Design the striking face of a buffer that stops a loader's swinging bucket arm. There are two buffers on each machine, so 120 faces a year.

- A steel tube of 80 diameter, lying crosswise, hits the face. It touches 34 above the buffer's axis at first and 13 below it at the end of a 100 mm stroke.
- The tube is clear of other parts for 97 to either side of the axis.
- Behind the face, on the axis, is a shock absorber's rod, 20 in diameter, with an M12 thread in its end. It takes up to 4.5 kJ a stroke, a mean of 45 kN.
- A return spring, 128 inside and 156 outside, pushes on the back of the face.
- A steel guide sleeve, 115 outside and 100 inside, is carried by the face and takes the tilting.
- Outdoor paint, grit and water.

A plain disc can be striking face, spring seat and end of the sleeve at once. I cut it by laser from 16 mm S355, which welds well to the sleeve.

Its diameter is 156, the spring's outside, so the whole coil has a seat. That also leaves 44 mm of face beyond the highest point of contact, and it stays within the tube's clear length.

The rod is held by one M12 countersunk screw through the middle. The tube crosses that spot during the stroke, so the countersink is 30 wide, and the screw's head lies 1.5 mm below the face and is never struck. Under the countersink almost 8 mm of the disc's thickness keeps the plain 13.5 hole.

The model, in OpenSCAD:

```openscad
// Buffer head.

$fn = 192;

CLEAR = 13.5;  // M12
BUFFER_HEAD = 16;
HEAD_SINK = 30;
BUFFER_SPRING = 156;  // outside diameter
eps = 0.01;

module head() {
    difference() {
        cylinder(h = BUFFER_HEAD, d = BUFFER_SPRING);
        translate([0, 0, -eps])
            cylinder(h = BUFFER_HEAD + 2 * eps, d = CLEAR);
        // the ISO 10642 M12 lies 1.5 under the face
        translate([0, 0, BUFFER_HEAD - HEAD_SINK / 2])
            cylinder(h = HEAD_SINK / 2 + eps, r1 = 0, r2 = HEAD_SINK / 2 + eps);
    }
}

head();
```
